- This ring locks the folding joint of a drone's arm. A bare or gloved hand turns it with about 4 N m, and it draws the two halves together with about 500 N.
- Datum: the point on the arm's axis level with the hinge pin, whose centre lies 13.2 mm to the side; x outward along the arm.
- Inner half: male thread M38 × 1.5 from x = −11 to −2. Behind it, from −15 to −11, lies a greased O-ring, 39.4 mm across when free, which must be squeezed 0.6 mm to brake the ring against vibration.
- Outer half: a 36 mm flange from 4.5 to 9, whose outer face takes the pull, though about an eighth of its rim is cut away; then a 34 mm sleeve.
- Unlocked, the ring slides 33 mm outward on that sleeve, to a wire stop at x = 44.5.
- The pin and its lugs lie within 36 mm across.
- Farm chemicals, mud and rinsing water.
- 800 a year.

The ring has to reach from the O-ring to the back of the flange, so it runs from x = −17 to 11.5, 28.5 mm long. It is bored and threaded from 6061 tube, which wastes little metal.

At the outer end a lip 2.5 mm thick, bored 34.2 mm, slides on the sleeve and bears on the flange. A full contact ring would be 99 mm²; about 85 mm² of it remains, so 500 N presses with 6 MPa. The thread runs from −11 to −1. The rest is bored 38.2 mm, which squeezes the O-ring by (39.4 − 38.2) / 2 = 0.6 mm. The mouth opens to 39.8 mm over 2 mm, to lead the O-ring in.

The body is 41.2 mm across. Eight milled ribs, rounded with R4, rise to 43.4 mm for a wet glove. They end at x = 4, and the outer end stays round with a 1 mm chamfer.

The part in CadQuery (millimetres):

```python
"""Lock collar."""

import math

import cadquery as cq

THREAD_D = 38
THREAD_FROM = -11
THREAD_TO = -2
FLANGE_TO = 9
COLLAR_FROM, COLLAR_TO, COLLAR_RIBS_TO = -17, 11.5, 4
COLLAR_D, COLLAR_RIB_D, COLLAR_RIBS, RIB_R = 41.2, 43.4, 8, 4
COLLAR_BORE, COLLAR_LIP_D, COLLAR_MOUTH = 38.2, 34.2, (39.8, 2)  # the mouth leads the O-ring in
POD_CORNER = 4.5


def lathe_profile(points):
    """Half section through (radius, position) points, to revolve about X."""
    return cq.Workplane("XY").polyline([p[::-1] for p in points]).close()


def polar(radius, angle):
    return radius * math.cos(math.radians(angle)), radius * math.sin(math.radians(angle))


def collar_ribs():
    """Outline of the ribbed collar, its inside corners rounded by POD_CORNER."""
    body = COLLAR_D / 2
    rib_at = COLLAR_RIB_D / 2 - RIB_R
    corner_at = body + POD_CORNER
    reach = RIB_R + POD_CORNER
    pitch = 360 / COLLAR_RIBS

    # angle from the middle of a rib to the centre of its corner arc
    corner = math.degrees(math.acos((rib_at**2 + corner_at**2 - reach**2) / (2 * rib_at * corner_at)))
    # where the corner arc meets the rib
    x, y = polar(corner_at, corner)
    x, y = rib_at + (x - rib_at) * RIB_R / reach, y * RIB_R / reach
    flank_r, flank = math.hypot(x, y), math.degrees(math.atan2(y, x))

    ribs = cq.Workplane("YZ", origin=(COLLAR_FROM, 0, 0)).moveTo(*polar(body, corner - pitch / 2))
    for k in range(COLLAR_RIBS):
        middle = pitch * (k + 0.5)
        ribs = (
            ribs.threePointArc(polar(body, middle - pitch / 2), polar(body, middle - corner))
            .tangentArcPoint(polar(flank_r, middle - flank), relative=False)
            .threePointArc(polar(COLLAR_RIB_D / 2, middle), polar(flank_r, middle + flank))
            .tangentArcPoint(polar(body, middle + corner), relative=False)
        )
    return ribs.close()


COLLAR_THREAD = (THREAD_FROM, THREAD_TO + 1)

body, bore = COLLAR_D / 2, COLLAR_BORE / 2

plain = (
    cq.Workplane("YZ", origin=(COLLAR_RIBS_TO, 0, 0))
    .circle(body)
    .extrude(COLLAR_TO - COLLAR_RIBS_TO)
    .faces(">X")
    .edges()
    .chamfer(1)
)
collar = collar_ribs().extrude(COLLAR_RIBS_TO - COLLAR_FROM).union(plain)

collar = collar.cut(
    lathe_profile([(body - 0.4, COLLAR_FROM), (body + 1.6, COLLAR_FROM + 2), (body + 1.6, COLLAR_FROM)])
    .revolve(360, (0, 0, 0), (1, 0, 0))
)
collar = collar.cut(
    lathe_profile([
        (0, COLLAR_FROM), (COLLAR_MOUTH[0] / 2, COLLAR_FROM), (bore, COLLAR_FROM + COLLAR_MOUTH[1]), (bore, COLLAR_THREAD[0]), (THREAD_D / 2, COLLAR_THREAD[0]),
        (THREAD_D / 2, COLLAR_THREAD[1]), (bore, COLLAR_THREAD[1]), (bore, FLANGE_TO), (COLLAR_LIP_D / 2, FLANGE_TO),
        (COLLAR_LIP_D / 2, COLLAR_TO), (0, COLLAR_TO)])
    .revolve(360, (0, 0, 0), (1, 0, 0))
)

result = collar
```
